160 a year. Inside each sliding arm of the drone, a tube with a 17 mm bore, something has to hold the screw that guides the arm.

The screw is an M4 x 10. It stands square to the tube, on top, and its head's seat is 11.5 mm from the tube's axis. A loose bush, 7 mm outside and 5 mm long, sits under the head and passes through a 7.1 mm hole in the tube's wall. If the arm's clamp slips in a rough landing, the head is pushed sideways with about 370 N, and the screw must not bend.

Three motor wires, together 5.2 mm across, run past the screw and slide lengthwise as the arm moves. They must not touch its tip or a sharp edge.

The part stays in the tube for good. It is dry there.

Screw and wires compete for a 17 mm bore. With the wires' hole in the middle, the screw's tip would stand in it. So I move that hole, 7 mm wide, 3.2 mm down from the axis. The M4 thread above it is then 6.2 mm long. The screw fills 5 mm of it, and its tip ends 1.2 mm short of the wires.

The bush sits in a flat-bottomed 7.1 mm seat, 1.9 mm deep. Held there and in the tube's wall, it takes the side push, so the screw is mainly pulled. During gluing the bush also pins the plug in line with the tube's hole.

The body is 6061 aluminium, turned to 16.76 mm, which leaves 0.12 mm of glue all round, and 18 mm long for a good bond. The wires' hole flares by 0.6 mm at both ends, and tumbling smooths the flares.

The M4 thread breaks out in the roof of the wires' hole, halfway along. Left sharp, its rim there would chafe the sliding wires, and tumbling hardly reaches it. So I have this rim rounded by 0.3 mm after tapping, with a cross-hole deburring tool. That takes 0.3 mm of the thread's 6.2 mm, all of it below the screw's tip, so the screw keeps its 5 mm of thread.

The part in CadQuery (millimetres):

```python
"""Tube plug. Takes the guide screw, below which the motor's lead slides. A guide bush pins it to the tube's hole while its glue sets.

The tube's axis is Z, with the plug's middle at 0; -X points up, to the screw's head.
"""

import cadquery as cq

M4 = 4
GLUE = 0.12
LEAD_IN = 0.4
GUIDE_SEAT = 11.5
GUIDE_BUSH = (7, 4.3, 5)  # bedded in tube and plug, it keeps the guide screw from bending
GUIDE_FLOOR, GUIDE_HOLE = GUIDE_SEAT - GUIDE_BUSH[2], GUIDE_BUSH[0] + 0.1
TUBE_SEAT = 20
TUBE_PLAY = 0.1
TUBE_WALL = 1.5
TUBE_D, TUBE_BORE = TUBE_SEAT - TUBE_PLAY, TUBE_SEAT - 2 * TUBE_WALL
PLUG_L, PLUG_BORE, PLUG_DROP, PLUG_FLARE = 18, 7, 3.2, 0.6
PLUG_RIM = 0.3  # rounds the thread's rim in the roof of the wires' hole, after tapping

screw_hole = cq.Workplane("YZ", origin=(PLUG_DROP, 0, 0)).circle(M4 / 2).extrude(-TUBE_D)
bush_hole = cq.Workplane("YZ", origin=(-GUIDE_FLOOR, 0, 0)).circle(GUIDE_HOLE / 2).extrude(-TUBE_D)

plug = (
    cq.Workplane("XY")
    .cylinder(PLUG_L, TUBE_BORE / 2 - GLUE)
    .faces(">Z")
    .edges()
    .chamfer(LEAD_IN)
    .faces(">Z")
    .workplane(origin=(PLUG_DROP, 0, 0))
    .hole(PLUG_BORE)
    .edges("%CIRCLE")
    .edges(cq.selectors.RadiusNthSelector(0))
    .chamfer(PLUG_FLARE)
    .cut(screw_hole)
    .cut(bush_hole)
    .edges(cq.selectors.NearestToPointSelector((0, 0, 0)))
    .fillet(PLUG_RIM)
)

result = plug
```
